- One of two jaws of a sprue gripper, driven at its tail by a pair of links.
- Datum: the pivot, a hardened 4 mm pin fixed in the jaw, on the gripper's middle plane. The jaws meet on a plane 6 mm inward of it.
- Links: a hardened 3 mm pin, fixed in the jaw, 13 mm behind the pivot and 5 mm outward. The links leave the tail the space from 2.6 mm below the middle plane to 1.05 mm above it. They open the jaw by 20 degrees.
- Side plates 8.4 mm apart enclose the rest, up to 7 mm ahead of the pivot.
- Holds sprues of 8 to 12 mm that lie across the jaw, parallel to the pivot, 10 to 20 mm ahead of it. They must slip neither out of the tips nor along their own axis.
- The links turn the jaw with up to 2.3 N m.
- Some runners are glass-filled. 600 a year.

The grip comes from the face. Three notches of 1.6 mm radius and 0.7 mm depth in a hollow, and one of 2.8 mm radius and 1.3 mm depth 20 mm ahead of the pivot, make a sprue resist being pulled out of the tips. Vees cut along the hollow and the flat face, 1.1 mm deep, break the ridges into three rows of points that bite against sliding along the sprue. Two more small notches near the tip take thin sprues.

The hollow makes room for the sprues. At x mm ahead of the pivot, open jaws with flat faces would leave a radius of x sin 20° - 6 (1 - cos 20°): room for about 6 mm at 10 mm, for 8 mm from 13 mm on, and for 12 mm only from 19 mm on. A wider opening would not cure it: at 10 mm flat faces never leave a radius of more than √(10² + 6²) - 6 = 5.7 mm. So the hollow leans by 20 degrees. With the jaws open its two sides stand parallel, 12.6 mm apart, from 9 to 18 mm ahead of the pivot, and the flat faces beyond stand wider still. With the jaws shut it is 3.6 mm deep at most, so an 8 mm sprue, with its radius of 4 mm, is still squeezed.

The side plates are in the way too: at 10 mm an 8 mm sprue reaches back to 6 mm and a 12 mm one to 4 mm, and the plates end at 7 mm. Their designer is asked for a round bay of 6.5 mm radius in the front edge of each, centred where the jaws meet, 10 mm ahead of the pivots. It leaves 3 mm of plate beside each pivot pin. Without the bays an 8 mm sprue would have to lie at least 11 mm ahead, and a 12 mm one at least 13 mm.

Points wear on glass-filled plastic, so the jaw is milled from 7075 and hard anodised. Strength is no issue: the back runs straight from the pivot's boss to the spur, which leaves 4 mm behind the hollow's notches, and 86 N at the outermost notch bends the finger to about 65 MPa at the hollow's inner end.

The jaw is 8 mm thick, 0.2 mm clear of each side plate. Its tail is stepped to 3.45 mm, off centre, with 0.1 mm to each link. Pin holes are 0.02 mm under size for a press fit and reamed in one set-up. They are plugged while the jaw is anodised, as a hard coat of 0.04 mm would close them by another 0.04 mm. A small spur stands on the back near the tip.

The part in build123d (millimetres):

```python
"""Jaw. The origin is on the pivot's axis at the jaw's lower side, 4 mm below the middle plane; X runs to the tip and Y outward."""

from math import acos, atan2, cos, degrees, hypot, radians, sin
from build123d import *

PX = (1, 0, 0)
PY = (0, 1, 0)
PZ = (0, 0, 1)
CUT = Mode.SUBTRACT


def polar(radius, angle):
    return radius * cos(radians(angle)), radius * sin(radians(angle))


PRESS = 0.02
LINK_T = 1.5
LINK_PLAY = 0.05
PIN_LEAD = 0.3
PISTON_TONGUE = (2, 44.5)
INNER_LINK = PISTON_TONGUE[0] / 2 + LINK_PLAY
LINK_Z = (INNER_LINK, -INNER_LINK - 2 * LINK_T - LINK_PLAY)  # undersides of the jaw's two links, from the middle plane; they straddle its tail and the flat end of the piston that drives them, so that nothing twists the piston
PIVOT, JAW_TAIL, JAW_T, JAW_L, JAW_STEP = (284, 6), (-13, 5), 8, 29, -7.5
TAIL_FACES = (JAW_T / 2 + LINK_Z[1] + LINK_T + 2 * LINK_PLAY, JAW_T / 2 + LINK_Z[0] - 2 * LINK_PLAY)
NOTCHES = [(2.8, 1.3, (20,)), (1.6, 0.7, (24, 27))]  # radius, depth and places on the flat face: deep for thick sprues, fine at the tip
OPENING = 20  # degrees
HOLLOW = (12.6, 9, 20)  # room between the open jaws for a 12 mm sprue: its width, and its centre's first and last place ahead of the pivot
HOLLOW_NOTCHES = (1.6, 0.7, (10.9, 13.9, 16.9))
CROSS_CUTS, CROSS_DEPTH = [k * JAW_T / 3 for k in range(4)], 1.1  # vees along the jaw leave three rows of points


def at(point, way=PZ, x=None):
    """A place whose Z points along way."""
    return Plane(origin=point, x_dir=x or (PY if way[0] else PX), z_dir=way).location


def block(x0, x1, y0, y1, z0, z1, mode=Mode.ADD):
    with Locations((x0, y0, z0)):
        Box(x1 - x0, y1 - y0, z1 - z0, align=Align.MIN, mode=mode)


def outline(points, plane=Plane.XY, radius=0):
    turning = sum(a[0] * b[1] - a[1] * b[0] for a, b in zip(points, [*points[1:], points[0]]))
    with BuildSketch(plane) as sketch:
        Polygon(*(points if turning > 0 else points[::-1]), align=None)
        if radius:
            fillet(sketch.vertices(), radius)
    return sketch.sketch


def half_section(points):
    """The sketch that a round piece is revolved from: (diameter, z) at each corner."""
    return outline([(d / 2, z) for d, z in points], Plane.XZ)


def pear(a, ra, b, rb):
    """Two circles and what lies between their tangents."""
    heading, spread = degrees(atan2(b[1] - a[1], b[0] - a[0])), degrees(acos((ra - rb) / hypot(b[0] - a[0], b[1] - a[1])))
    on = lambda centre, r, angle: Vector(centre) + Vector(polar(r, heading + angle))
    with BuildSketch() as sketch:
        with BuildLine():
            ThreePointArc(on(a, ra, spread), on(a, ra, 180), on(a, ra, -spread))
            Line(on(a, ra, -spread), on(b, rb, -spread))
            ThreePointArc(on(b, rb, -spread), on(b, rb, 0), on(b, rb, spread))
            Line(on(b, rb, spread), on(a, ra, spread))
        make_face()
    return sketch.sketch


def sink(section, way, points):
    with Locations(*[at(p, way) for p in points]):
        add(Solid.revolve(half_section(list(dict.fromkeys(section))).face(), 360, Axis.Z), mode=CUT)


def hole(d, depth, way, *points, lead=0):
    """Flat-bottomed or through holes in a face that looks along way."""
    sink([(0, 0), (d + 2 * lead, 0), (d, -lead), (d, -depth), (0, -depth)], way, points)


face = -PIVOT[1]
room, first, last = HOLLOW
bed = face + room / 2
with BuildSketch() as hollow:  # drawn as it lies with the jaw open, straight along the gripper
    add(pear((first, face), room / 2, (last, face), room / 2))
    radius, depth, places = HOLLOW_NOTCHES
    with Locations(*[(x, bed + depth - radius) for x in places]):
        Circle(radius)
with BuildPart() as jaw:
    with BuildSketch() as blank:
        add(pear((0, 0), 5.5, JAW_TAIL, 3.5))
        add(outline([(0, -5.5), (8, face), (JAW_L, face), (JAW_L, -3.5), (24, -2.5), (23, 2), (21.5, 2), (20, -2), polar(5.5, 65)]))
        fillet([v for v in blank.vertices() if 7 < v.X < 25 and -3 < v.Y < 0], 1.7)
        add(hollow.sketch.rotate(Axis.Z, -OPENING), mode=CUT)
        for radius, depth, places in NOTCHES:
            with Locations(*[(x, face + depth - radius) for x in places]):
                Circle(radius, mode=CUT)
    extrude(amount=JAW_T)
    for z in CROSS_CUTS:
        for y, middle, reach, turn in ((face, 0, JAW_L + 1, 0), (bed, 14, 5.7, -OPENING)):  # along the flat face, and along the hollow
            vee = outline([(y + CROSS_DEPTH, z), (y - 0.1, z + CROSS_DEPTH + 0.1), (y - 0.1, z - CROSS_DEPTH - 0.1)], Plane.YZ.offset(middle))
            extrude(vee.rotate(Axis.Z, turn), reach, both=True, mode=CUT)
    block(-20, JAW_STEP, -10, 12, 0, TAIL_FACES[0], CUT)
    block(-20, JAW_STEP, -10, 12, TAIL_FACES[1], JAW_T, CUT)
    hole(4 - PRESS, JAW_T, PZ, (0, 0, JAW_T), lead=PIN_LEAD)
    hole(3 - PRESS, JAW_T, PZ, (*JAW_TAIL, TAIL_FACES[1]), lead=PIN_LEAD)

result = jaw.part
```
